- Front cover of a guide robot's round column; visitors see it and may push it with 10 N.
- Datum: column axis, heights from the floor, angles from straight ahead.
- Skin: radius 102 mm above 468 mm, flaring below on a 450 mm arc to 165 mm at 239 mm, where it ends. A shoulder cap starts at 1,000 mm.
- Side panels begin at ±50.5° (height 230), 42° (328), 57.5° (690) and 90° (830). Above that a rear cover meets it at 90°.
- Chest panel edge: 0° at 852 mm, 27° at 864, 49° at 926, 79° at 1,004.
- Two brackets with faces 70 mm ahead of the axis and holes at x ±28: round 4 mm at height 820, slots 1.5 mm longer at 465.
- Range sensor: 32 mm head, M16 barrel, seat 104 mm ahead at height 372.
- Indoors, 3,000 a year.

A visible shell 760 mm tall with a compound flare suits moulding in ABS, then paint. The wall is 3.6 mm so that so long a part fills from one gate.

Four crescent ribs stiffen the straight part. They are at most 2 mm thick at the root, just over half the wall, to limit sink marks on the show face.

Four 7 mm bosses, cored for 3.5 mm thread-forming screws, reach back to the brackets, so no screw shows. The shell hangs by the upper pair. Over the 355 mm between the rows, ABS moves about 0.6 mm for 20 K, which the lower slots allow.

The sensor sits in a well with 14° sides and a 2.5 mm floor, which gives its barrel a flat seat in the flare. Edges stand back 0.2 mm from each seam line. A bevel 4 mm wide and 1.8 mm deep runs along the chest panel's edge.

CAD program (CadQuery, mm):

```python
"""Front shell."""

import cadquery as cq
from math import cos, degrees, radians, sin, sqrt, tan

WALL = 3
THIN_WALL = 2.5
SHELL_WALL = 3.6  # the two long shells, which fill from one gate
SEAM = 0.2  # each cover stands back this far from a seam
COLUMN_R = 102
FLARE_Z = 468  # the column starts to flare here
FLARE_R = 450
SLOT_TOP = 239
SHOULDER_Z = 1000
FLANK_EDGE = [(39.5, 230), (44.5, 275), (48, 328), (47.5, 380), (45, 437), (37.5, 586), (32.5, 690), (29, 765), (25.5, 803), (16, 825), (0, 830)]  # half angle, height
CHEST_EDGE = [(79, 1004), (67, 982), (59, 962), (49, 926), (39, 888), (27, 864), (14, 854), (0, 852)]
NECKLINE_W, NECKLINE_DEPTH = 4, 1.8  # the bevel round the chest panel
SENSOR_D, SENSOR_Z, SENSOR_Y = 32, 372, 104
PANEL_THREAD = 16  # M16 x 1 panel fittings in holes of 16.2 (IEC 60947-5-1)
BOSS_D = 7
PILOT_D = 2.8
CROSS_Y = 70
FRONT_FIX_X = 28
FRONT_FIX_ZS = (470, 815)
FRONT_ROW = 5
FRONT_BOSS_ZS = (FRONT_FIX_ZS[0] - FRONT_ROW, FRONT_FIX_ZS[1] + FRONT_ROW)
UP = cq.Vector(0, 0, 1)
FRONT = cq.Vector(0, -1, 0)


def slope(angle):
    return tan(radians(angle))


def around(radius, angle):
    """A point in plan, at an angle from the front toward +x."""
    return radius * sin(radians(angle)), -radius * cos(radians(angle))


def peg(origin, way, diameter, length, draft=0.75):
    """A round boss or well that widens from its origin by the draft."""
    return cq.Solid.makeCone(diameter / 2, diameter / 2 + length * slope(draft), length, cq.Vector(*origin), way)


def rod(origin, way, diameter, length):
    return cq.Solid.makeCylinder(diameter / 2, length, cq.Vector(*origin), way)


def pad(origin, width, height, length, draft=1.5):
    """A rib that widens from its origin toward the front by the draft."""
    more = length * slope(draft)
    return (
        cq.Workplane("XZ", origin=origin)
        .rect(width, height)
        .workplane(offset=length)
        .rect(width + 2 * more, height + 2 * more)
        .loft(ruled=True)
    )


def flare_radius(z, inset=0):
    return COLUMN_R + FLARE_R - sqrt((FLARE_R + inset) ** 2 - (FLARE_Z - z) ** 2)


def column(inset=0, bottom=SLOT_TOP - 6, top=SHOULDER_Z + 2):
    """The column and its flare, inset from the skin."""
    point = lambda z: (flare_radius(z, inset), z)
    return (
        cq.Workplane("YZ")
        .moveTo(*point(bottom))
        .threePointArc(point((bottom + FLARE_Z) / 2), point(FLARE_Z))
        .lineTo(COLUMN_R - inset, top)
        .lineTo(0, top)
        .lineTo(0, bottom)
        .close()
        .revolve(360, (0, 0, 0), (0, 1, 0))
    )


EDGE_STEPS = [0.5 + 0.5 * (k / 24) * (0.3 + 0.7 * abs(k / 24)) for k in range(-24, 25)]


def along_edge(edge, grow):
    """Angles and heights along a panel's edge; grow moves the edge outward."""
    curve = cq.Edge.makeSpline([cq.Vector(COLUMN_R * radians(a), z) for a, z in edge + [(-a, z) for a, z in edge[-2::-1]]])
    outward = grow if edge[-1][1] > edge[0][1] else -grow
    points = []
    for s in EDGE_STEPS:
        tangent = curve.tangentAt(s)
        points.append(curve.positionAt(s) + cq.Vector(tangent.y, -tangent.x) * outward)
    return [(degrees(p.x / COLUMN_R), p.y) for p in points]


def sector(edge, grow):
    """All that lies within a panel's edge, seen from the column axis."""
    wires = []
    for depth in (5, 200):
        spots = [cq.Vector(depth * slope(angle), -depth, z) for angle, z in along_edge(edge, grow)]
        wires.append(cq.Wire.assembleEdges([cq.Edge.makeSpline(spots, parameters=EDGE_STEPS), cq.Edge.makeLine(spots[-1], spots[0])]))
    return cq.Solid.makeLoft(wires, True)


def neckline_bevel():
    """A wedge that runs along the chest panel's edge, a quarter wider than the bevel at each side."""
    near, far, low, high = SEAM - NECKLINE_W / 4, SEAM + 1.25 * NECKLINE_W, COLUMN_R - 1.25 * NECKLINE_DEPTH, COLUMN_R + NECKLINE_DEPTH / 4
    rails = [[cq.Vector(*around(radius, angle), z) for angle, z in along_edge(CHEST_EDGE, grow)] for grow, radius in ((near, low), (far, high), (near, high))]
    return cq.Solid.makeLoft([cq.Wire.makePolygon(triangle, close=True) for triangle in zip(*rails)])


def under_skin(feature):
    """A boss, rib or well, trimmed where it runs into the column's wall."""
    return column(WALL / 2).intersect(feature)


def half_column(rib_heights, seam=SEAM):
    """Half of the column's wall between the flanks, with crescent ribs and the well of a range sensor."""
    shell = column(0, SLOT_TOP, SHOULDER_Z - SEAM).cut(column(SHELL_WALL))
    for z in rib_heights:
        rib = pad((0, -62, z), 220, 1.2, 45, 0.6).cut(rod((0, 30, z - 5), UP, 242, 10))
        shell = shell.union(under_skin(rib))
    front_half = cq.Workplane("XZ", origin=(0, -seam, SHOULDER_Z / 2)).rect(500, SHOULDER_Z + 100).extrude(250)
    shell = shell.intersect(front_half)
    for turn in (90, -90):
        shell = shell.cut(sector(FLANK_EDGE, SEAM).rotate(cq.Vector(0, 0, 0), UP, turn))
    return (
        shell.union(under_skin(sensor_well(THIN_WALL)))
        .cut(sensor_well())
        .cut(rod((0, -90, SENSOR_Z), FRONT, PANEL_THREAD + 0.2, 20))
    )


def sensor_well(grow=0):
    return peg((0, grow - SENSOR_Y, SENSOR_Z), FRONT, SENSOR_D + 1 + 1.6 * grow, 24, 14)


def add_front_bosses(shell, heights):
    """Cored bosses that the screws of the cross brackets go into."""
    spots = [(x, -CROSS_Y, z) for x in (-FRONT_FIX_X, FRONT_FIX_X) for z in heights]
    for spot in spots:
        shell = shell.union(under_skin(peg(spot, FRONT, BOSS_D, 35, 0.6)))
    for spot in spots:
        shell = shell.cut(peg(spot, FRONT, PILOT_D, 25, -0.55))
    return shell


shell = half_column((540, 630, 720, 790))  # ribs
shell = shell.cut(sector(CHEST_EDGE, SEAM)).cut(neckline_bevel())
shell = add_front_bosses(shell, FRONT_BOSS_ZS)

result = shell
```
